Please design the foot of a bench-top robot arm. Heights are from the bench, angles from one bench bolt.

Below, it sits on four M6 bolts on a 110 mm circle, put in from above, and on two 5 mm pins on the same circle at 135° and 315°. On top, 80 mm up, it carries the first joint, Ø90 outside. That joint's flange has a Ø84 pilot 2 mm long, ten M3 screws on a 74 mm circle (18°, then every 36°) that reach 6 mm into you, and a 3 mm dowel at 0° on that circle. With the joint at zero, a tick in its rim meets one in yours at 0°.

A panel socket with an M16 rear thread and a Ø21 flange faces outward at 45°, 32 mm up, with an M4 earth terminal below it. Its wires rise through the middle into the joint. They are tied to a post that hangs from your top by a 5 mm long M2.5 stud, 34 mm from the middle at 36°. The arm tilts the foot with up to 107 N m. Dust and splashes; a 1.5 mm plate closes it from below. 1,000 a year.

The foot has to spread a Ø90 joint on to a 110 mm bolt circle and leave its inside free for wires. A hollow cone does both, and at 1,000 a year gravity die casting in A356 suits it, with the faces and holes machined afterwards.

The cone runs from a Ø128 foot to the Ø90 neck, with a wall of about 6 mm. At the neck 107 N m gives only about 3 MPa, so stiffness and casting matter more than strength. A 20 mm blend softens the corner there.

Four V-shaped pockets let the bolts in from above and leave 21 mm of metal under their heads. One pin gets a round hole; the other a 5 × 8 slot pointing at the centre, so small errors in pin spacing don't jam it.

The top deck is 10 mm thick. Less the 2 mm recess for the pilot, that leaves 8 mm of thread for the joint's screws. A Ø60 opening passes the wires, and a flat is machined for the socket.

CAD program (build123d, mm):

```python
"""Base."""

from dataclasses import dataclass
from math import cos, dist, radians, sin, sqrt
from build123d import *

BASE_H = 80


@dataclass(frozen=True)
class Size:
    """One size of joint. z runs from the output seam to the cap, and the branch points along x."""

    r: float
    length: float
    ring_t: float
    top: float
    branch_z: float
    branch_x: float
    crotch: float
    # the inside of a joint
    flange_z: float
    head_z: float
    mesh_r: float
    gear_z: float
    bearing_r: float
    bearing_z: float
    brim_z: float
    web_z: float
    stator_r: float
    rotor_r: float
    stack: float
    winding: float
    sleeve_t: float
    sleeve_z: float
    brake_r: float
    brake_z: float
    gear_screw: float
    output_screw: float
    tie_bolt: float
    lead_way: float
    screw_angles: tuple
    tie_angles: tuple

    seat_r = property(lambda s: s.r - 3)  # the pilot of every link seat
    drive_r = property(lambda s: s.r - 4)  # nothing on a drive is wider, so that the housing and its seal slide over it
    seal_r = property(lambda s: s.r - 1.5)
    link_r = property(lambda s: s.bolt_r - 1)
    cap_screw_r = property(lambda s: s.r - 7)
    gear_bolt_r = property(lambda s: s.mesh_r + 4)
    gear_r = property(lambda s: s.mesh_r + 7)
    bolt_r = property(lambda s: s.bearing_r - 3)
    bolt_angles = property(lambda s: s.screw_angles + s.tie_angles)
    lug_angles = property(lambda s: (*s.screw_angles, DOWEL_ANGLE))
    brim_bore_r = property(lambda s: s.bolt_r - 5)
    brim_ring_r = property(lambda s: s.bolt_r - 3.5)  # O-rings, at the middle of their cord
    flange_ring_r = property(lambda s: s.mesh_r + 1)
    inner_seal_z = property(lambda s: s.flange_z - 1 - SEAL_H)
    floor_z = property(lambda s: s.web_z + 4.5)
    lug_z = property(lambda s: s.floor_z + LUG_H)
    stack_z = property(lambda s: s.floor_z + 1 + s.winding)
    lead_z = property(lambda s: s.stack_z + s.stack - 0.5)
    rear_z = property(lambda s: s.sleeve_z - 2)
    shield_z = property(lambda s: s.sleeve_z + 5)
    disc_z = property(lambda s: s.brake_z + DISC_Z)
    reader_z = property(lambda s: s.brake_z + READER_Z)
    reader_dowel = property(lambda s: DOWEL_HOLE + s.reader_z - s.shield_z + READER_T + 1)
    board_z = property(lambda s: s.reader_z + READER_T + BOARD_POST)
    tube_z = property(lambda s: s.reader_z + 7.5)
    washer_z = property(lambda s: s.shield_z + CAP_POST + CAP_FLOOR)
    branch = property(lambda s: Pos(s.branch_x, 0, s.branch_z) * Rot(0, 90, 0) * Rot(0, 0, 180))


LARGE = Size(r=45, length=112, ring_t=3, top=130, branch_z=60, branch_x=54, crotch=4,
             flange_z=7, head_z=8, mesh_r=25.5, gear_z=16, bearing_r=41, bearing_z=31, brim_z=34, web_z=35,
             stator_r=32.5, rotor_r=19.5, stack=24, winding=4, sleeve_t=2, sleeve_z=75,
             brake_r=25, brake_z=95, gear_screw=20, output_screw=16, tie_bolt=55, lead_way=14,
             screw_angles=(30, 60, 90, 120, 150, 210, 240, 270, 300, 330), tie_angles=(75, 165, 255, 345))
PRESS = 0.02
LEAD_IN = 0.5
CAP_FLOOR = 2
CAP_POST = 40
TICK_W, TICK_L = 1, 3
SEAT_DEPTH = 2
LINK_THREAD = 7.5
LINK_ANGLES, DOWEL_ANGLE = range(18, 360, 36), 180
DOWEL_D = 3
DOWEL_HOLE = 5
LUG_H = 10
SEAL_H = 3
DISC_Z = 5.3
READER_Z = 7
READER_T = 2
BOARD_POST = 8
FOOT_R, FOOT_H, CONE_Z, NECK_BLEND, BASE_WALL, BASE_DECK_Z = 64, 17, 73, 20, 5, 70
FOOT_BOLT_R, FOOT_HOLE, FOOT_PIN, FOOT_SLOT, FOOT_PIN_DEPTH = 55, 6.7, 5, 8, 10
FOOT_ANGLES, FOOT_PIN_ANGLES = range(0, 360, 90), (135, 315)
POCKET_Z, POCKET_R = 21, 6.5
PLATE_R = 60.5
PLATE_Z = 3.5
PLATE_SCREW = (54.5, 12)
INLET_ANGLE, INLET_X, INLET_Z, INLET_PAD, EARTH_Z = 45, 61, 32, 23, 9
TIE_POST = (34, 36)
BEND_MOUTH_R = 30
UP = (Align.CENTER, Align.CENTER, Align.MIN)
DOWN = (Align.CENTER, Align.CENTER, Align.MAX)
FLIP = Rot(180, 0, 0)


def polar(r, angle, z=0):
    return (r * cos(radians(angle)), r * sin(radians(angle)), z)


def around(r, angles, z=0):
    """Places on a circle, each with its x pointing outward."""
    return [Rot(0, 0, a) * Pos(r, 0, z) for a in angles]


def radial(r, angles, z):
    """Places on a cylinder, each with its z pointing outward."""
    return [place * Rot(0, 90, 0) for place in around(r, angles, z)]


def chamfered(corners):
    """An outline from corners (r, z), or (r, z, chamfer)."""
    points = []
    for k, corner in enumerate(corners):
        if len(corner) == 2:
            points.append(corner)
            continue
        r, z, size = corner
        for other in (corners[k - 1], corners[(k + 1) % len(corners)]):
            share = size / dist((r, z), other[:2])
            points.append((r + (other[0] - r) * share, z + (other[1] - z) * share))
    return points


def half_section(corners):
    """The sketch that a round piece is revolved from."""
    with BuildSketch(Plane.XZ) as section:
        Polygon(*chamfered(corners), align=None)
    return section.sketch


def turned(corners):
    with BuildPart() as piece:
        revolve(half_section(corners), Axis.Z)
    return piece.part


def bore(places, d, depth):
    """Holes that go down the z of each place, in the piece being built."""
    with Locations(*places):
        Cylinder(d / 2, depth, align=DOWN, mode=Mode.SUBTRACT)


def seat_profile(s):
    return [(0, -SEAT_DEPTH), (s.seat_r, -SEAT_DEPTH), (s.seat_r, -LEAD_IN), (s.seat_r + 2 * LEAD_IN, LEAD_IN), (0, LEAD_IN)]


def link_seat(s, place, thread=LINK_THREAD):
    """Cuts the seat that an output flange or an arm tube is screwed into."""
    add(place * turned(seat_profile(s)), mode=Mode.SUBTRACT)
    bore([place * p for p in around(s.link_r, LINK_ANGLES, -SEAT_DEPTH)], 3, thread)
    bore([place * p for p in around(s.link_r, [DOWEL_ANGLE], -SEAT_DEPTH)], DOWEL_D - PRESS, DOWEL_HOLE)


def zero_tick(s, place):
    """Cuts the tick of a seam, down the z of the place, on its -x side."""
    bore([place * Pos(-s.r, 0)], TICK_W, TICK_L)


BASE_SEAT = Pos(0, 0, BASE_H) * Rot(0, 0, 180)
INLET = radial(INLET_X, [INLET_ANGLE], INLET_Z)[0]
EARTH = radial(FOOT_R - 0.5, [INLET_ANGLE], EARTH_Z)[0]
PLATE_SCREWS = [Rot(0, 0, a) * Pos(*PLATE_SCREW) for a in FOOT_ANGLES]


def vees(r, z):
    """Four right-angled vees, their points rounded by r about the foot's bolts."""
    point = FOOT_BOLT_R - r * sqrt(2)
    with BuildSketch(Plane.XY.offset(z)) as sketch:
        with Locations(*around(0, FOOT_ANGLES)):
            Polygon((point, 0), (point + 28, -28), (point + 28, 28), align=None)
        fillet(sketch.vertices().sort_by_distance((0, 0, 0))[:4], r)
    return sketch.sketch


def plate_outline(gap=0, corner=3.5):
    """The recess under the base, which runs inside the bolts and pins."""
    with BuildSketch() as outline:
        Circle(PLATE_R - gap)
        with Locations(*around(FOOT_BOLT_R + 5, [*FOOT_ANGLES, *FOOT_PIN_ANGLES])):
            SlotCenterToCenter(10, 14 + 2 * gap, mode=Mode.SUBTRACT)
        fillet([v for v in outline.vertices() if Vector(v).length > PLATE_R - gap - 0.1], corner)
    return outline.sketch


def base_outside(stock=0):
    """With stock, as cast: longer at both ends, and with draft on the foot's rim."""
    with BuildPart() as outside:
        revolve(half_section([(0, -stock), (FOOT_R + stock, -stock), (FOOT_R, FOOT_H), (LARGE.r + 0.2, CONE_Z),
                              (LARGE.r - stock / 35, BASE_H + stock), (0, BASE_H + stock)]), Axis.Z)
        fillet(outside.edges().filter_by(GeomType.CIRCLE).sort_by(Axis.Z)[-2], NECK_BLEND)
        extrude(vees(POCKET_R, POCKET_Z), amount=CONE_Z - POCKET_Z - 4, taper=-1, mode=Mode.SUBTRACT)
        with BuildSketch(Plane.XY.offset(FOOT_H - 2)):
            with Locations(*around(INLET_X - 9, [INLET_ANGLE])):
                RectangleRounded(21, INLET_PAD + 4, 3)
        extrude(amount=INLET_Z + INLET_PAD / 2 - FOOT_H + 4, taper=1)
    return outside.part


def base_inside(stock=0):
    r = FOOT_R - BASE_WALL - 1
    with BuildPart() as inside:
        revolve(half_section([(0, -stock), (r + 0.5, -stock), (r, FOOT_H), (LARGE.r - BASE_WALL, BASE_DECK_Z, 2),
                              (BEND_MOUTH_R, BASE_DECK_Z), (BEND_MOUTH_R - 0.5, BASE_H + stock), (0, BASE_H + stock)]), Axis.Z)
        extrude(vees(POCKET_R + BASE_WALL, -2), amount=BASE_DECK_Z + 2, taper=-1, mode=Mode.SUBTRACT)
        with Locations(*around(FOOT_BOLT_R + 4, FOOT_PIN_ANGLES, -2)):
            Cone(12, 13.5, BASE_DECK_Z, align=UP, mode=Mode.SUBTRACT)
    return inside.part


pin, slot = around(FOOT_BOLT_R, FOOT_PIN_ANGLES)
with BuildPart() as base:
    add(base_outside())
    add(base_inside(), mode=Mode.SUBTRACT)
    extrude(plate_outline(), amount=PLATE_Z, mode=Mode.SUBTRACT)
    link_seat(LARGE, BASE_SEAT, BASE_H - SEAT_DEPTH - BASE_DECK_Z)
    zero_tick(LARGE, BASE_SEAT)
    bore(around(FOOT_BOLT_R, FOOT_ANGLES, POCKET_Z), FOOT_HOLE, POCKET_Z)
    bore([Pos(polar(*TIE_POST, BASE_H))], 2.5, BASE_H - BASE_DECK_Z)
    bore([pin * FLIP], FOOT_PIN, FOOT_PIN_DEPTH)
    with BuildSketch():
        with Locations(slot):
            SlotOverall(FOOT_SLOT, FOOT_PIN)
    extrude(amount=FOOT_PIN_DEPTH, mode=Mode.SUBTRACT)
    bore([p * Pos(0, 0, PLATE_Z) * FLIP for p in PLATE_SCREWS], 3, 8)
    bore([INLET * FLIP], INLET_PAD, 3)
    bore([INLET], 16, 16)
    bore([EARTH * Pos(0, 0, 1)], 10, 1)
    bore([EARTH], 4, 7)

result = base.part
```
